A drone's front landing gear is a flat plate bolted under the body, in a notch that leaves a gap in the belly. Design the fairing that fills this gap.

Take the middle of the plate's underside as datum. The plate is 100 long in flight direction. The notch is 104 long. The belly continues the body's curve: 16 below the datum at the centre line, rising to the datum's level about 93 to each side. Four M5 button-head bolts hold the plate from below, at 28 fore and aft and 60 to each side. Their heads are 9.5 wide and 2.8 high, and a key must reach them with the fairing in place.

The fairing stays on the gear when that comes off. It carries no landing load, only air pressure of 750 Pa, about 14 N over its area. It sees rain, grass and sun, and is painted with the body. One per aircraft, 120 a year.

With only 14 N on it, this can be a thin shell. The belly curves across but runs almost straight in flight direction, so a bent sheet could follow it. But the piece also needs thick edges to stand on, so I print it in PA12 and then fill and paint it. A forming tool would give the curve but not the thick ends, and 120 a year doesn't call for one.

The skin is 1.2 mm thick and follows the belly. It is 103 mm long, which leaves 0.5 mm at each end of the notch. The two ends are solid ribs, 4 mm thick, that rise to the plate's underside. A little over 2 mm of each rib lies under the plate's edge and is glued there. That is narrow, but over about 185 mm of width it is ample for this load.

Four 11 mm holes stand under the bolts. The 9.5 mm heads pass through them, so the gear can be unbolted without breaking the glue.

The bolt holes lie about 3 mm higher than the middle of the skin, so with them alone some 20 ml of rain could stand between them. The cover therefore drains through a 10 mm hole on the centre line, 41 mm ahead of the datum, just behind the front rib, where the skin lies lowest. In a 5 mm hole, surface tension could hold back most of that water; at 10 mm it can't hold much more than the skin's own thickness.

The part in FreeCAD (millimetres):

```python
"""Front gear cover.

x points forward from the wing's leading edge, y to the left, z up from the ground; the middle of the plate's underside lies at (295, 0, 227).
"""

import math
import FreeCAD as App
import Part
from FreeCAD import Vector

PRINT_WALL = 1.2
HULL_DRAFT = 1.5  # crown and keel fall away from the seam of the two halves
POD = ((-400, 128, 220, 458, 385, 9, 5), (-220, 130, 215, 462, 372, 9, 4.5), (-100, 130, 214, 478, 356, 9, 3.9), (-61, 130, 214, 478, 352, 9, 3.7),
       (-20, 130, 214, 474, 350, 6, 3.6), (40, 130, 213, 467, 348, 3.4, 3.5), (130, 130, 212, 463, 346, 2.6, 3.5),
       (300, 130, 211, 463, 338, 2.4, 3.4),
       (450, 127, 210, 463, 321, 2.4, 3.3), (580, 117, 208, 460, 306, 2.4, 3.2), (690, 99, 206, 437, 293, 2.4, 3.1), (770, 76, 208, 399, 284, 2.4, 3),
       (830, 46, 223, 352, 276, 2.3, 2.6), (860, 20, 247, 307, 272, 2.1, 2.2), (868, 5, 265, 275, 270, 2, 2))
GEAR_X = (295, -275)
GEAR_Z = 232
GEAR_T = 5
GEAR_ROOT = 100
GEAR_BOLTS, GEAR_NOTCH = (56, 120), GEAR_ROOT + 4
GEAR_DRAIN = (41, 10)  # ahead of the plate's middle, diameter; the skin lies lowest just behind the front rib


def tan(degrees):
    return math.tan(math.radians(degrees))


def blend(knots, values, s):
    """The value at s on a smooth curve through the given ones that never overshoots them."""
    last = len(knots) - 1
    k = min(max(sum(knot <= s for knot in knots) - 1, 0), last - 1)

    def rate(i):
        return (values[i + 1] - values[i]) / (knots[i + 1] - knots[i])

    def slope(i):
        if i in (0, last):
            return rate(min(i, last - 1))
        a, b = knots[i] - knots[i - 1], knots[i + 1] - knots[i]
        return 3 * (a + b) / ((a + 2 * b) / rate(i - 1) + (2 * a + b) / rate(i)) if rate(i - 1) * rate(i) > 0 else 0

    h = knots[k + 1] - knots[k]
    t = (s - knots[k]) / h
    return ((1 + 2 * t) * (1 - t) ** 2 * values[k] + t * (1 - t) ** 2 * h * slope(k)
            + t * t * (3 - 2 * t) * values[k + 1] + t * t * (t - 1) * h * slope(k + 1))


def solve(rising, low, high):
    """Where a rising function passes zero."""
    for _ in range(40):
        middle = (low + high) / 2
        low, high = (middle, high) if rising(middle) < 0 else (low, middle)
    return low


def spline(points):
    """The sections of a loft share their knots."""
    curve = Part.BSplineCurve()
    curve.interpolate(Points=points, Parameters=[float(k) for k in range(len(points))])
    return curve.toShape()


def grid(long, wide):
    return [(x * long / 2, y * wide / 2) for x in (-1, 1) for y in (-1, 1)]


def drill(shape, holes):
    """Cuts holes (place, diameter, depth) from the shape: each enters at its place and runs down along z."""
    for at, diameter, depth in holes:
        shape = shape.cut(Part.makeCylinder(diameter / 2, depth + 3, at - Vector(0, 0, depth)))
    return shape


def between(x0, x1):
    return Part.makeBox(x1 - x0, 2000, 2000, Vector(x0, -1000, -1000))


def hull_knots(rows):
    knots = [0]
    for a, b in zip(rows, rows[1:]):
        knots.append(knots[-1] + math.hypot(b[0] - a[0], 3 * max(abs(v - u) for u, v in zip(a[1:4], b[1:4]))))
    return knots


def hull_row(rows, s):
    knots = hull_knots(rows)
    return [blend(knots, column, s) for column in zip(*rows)]


def hull_station(rows, x):
    return solve(lambda s: hull_row(rows, s)[0] - x, 0, hull_knots(rows)[-1])


def hull_point(rows, s, t):
    """The left side of a hull: s along it, t from -1 at the keel over 0 at the widest line to 1 at the crown."""
    x, half, keel, crown, mid, above, below = hull_row(rows, s)
    v, n = 2 * abs(t) - 1, above if t > 0 else below
    angle = math.pi / 4 * (1 + 0.6 * v + 0.4 * v**3)
    c, h = math.cos(angle), math.sin(angle)
    r = (abs(c) ** n + h**n) ** (-1 / n)
    y, height = half * r * c, (crown if t > 0 else keel) - mid
    return Vector(x, y, mid + (height - math.copysign(tan(HULL_DRAFT), height) * y) * r * h)


def hull_normal(rows, s, t):
    around = hull_point(rows, s, t + 1e-4) - hull_point(rows, s, t - 1e-4)
    normal = around.cross(hull_point(rows, s + 0.1, t) - hull_point(rows, s - 0.1, t))
    normal.normalize()
    return normal


def hull_side(rows, s, inset=0):
    """Points from keel to crown, inset under the surface."""
    points = []
    for k in range(33):
        t = -1 + 2 * k / 32
        p = hull_point(rows, s, t) - hull_normal(rows, s, t) * inset
        points.append(Vector(p.x, p.y if abs(t) < 1 else 0, p.z))
    return points


def hull(rows, x0, x1, inset=0):
    """A whole hull from x0 to x1."""
    s0, s1 = hull_station(rows, x0), hull_station(rows, x1)
    count, wires = min(max(round((s1 - s0) / 16), 6), 90), []
    for k in range(count + 1):
        side = hull_side(rows, s0 + (s1 - s0) * k / count, inset)
        if k in (0, count):
            side = [Vector(side[16].x, p.y, p.z) for p in side]
        wires.append(Part.Wire([spline(side), spline([Vector(p.x, -p.y, p.z) for p in side[::-1]])]))
    return Part.makeLoft(wires, True, False, False, 8)


x = GEAR_X[0]

half, top = GEAR_NOTCH / 2 - 0.5, GEAR_Z - GEAR_T
cover = hull(POD, x - half - 10, x + half + 10).common(between(x - half, x + half))
cover = cover.cut(hull(POD, x - half - 10, x + half + 10, PRINT_WALL).common(between(x - half + 4, x + half - 4)))
cover = cover.common(Part.makeBox(2000, 2000, 1000, Vector(x - 1000, -1000, top - 1000)))
cover = drill(cover, [(Vector(x + dx, dy, top), 11, 30) for dx, dy in grid(*GEAR_BOLTS)])
cover = drill(cover, [(Vector(x + GEAR_DRAIN[0], 0, top), GEAR_DRAIN[1], 30)])

result = cover
Part.show(result)
```
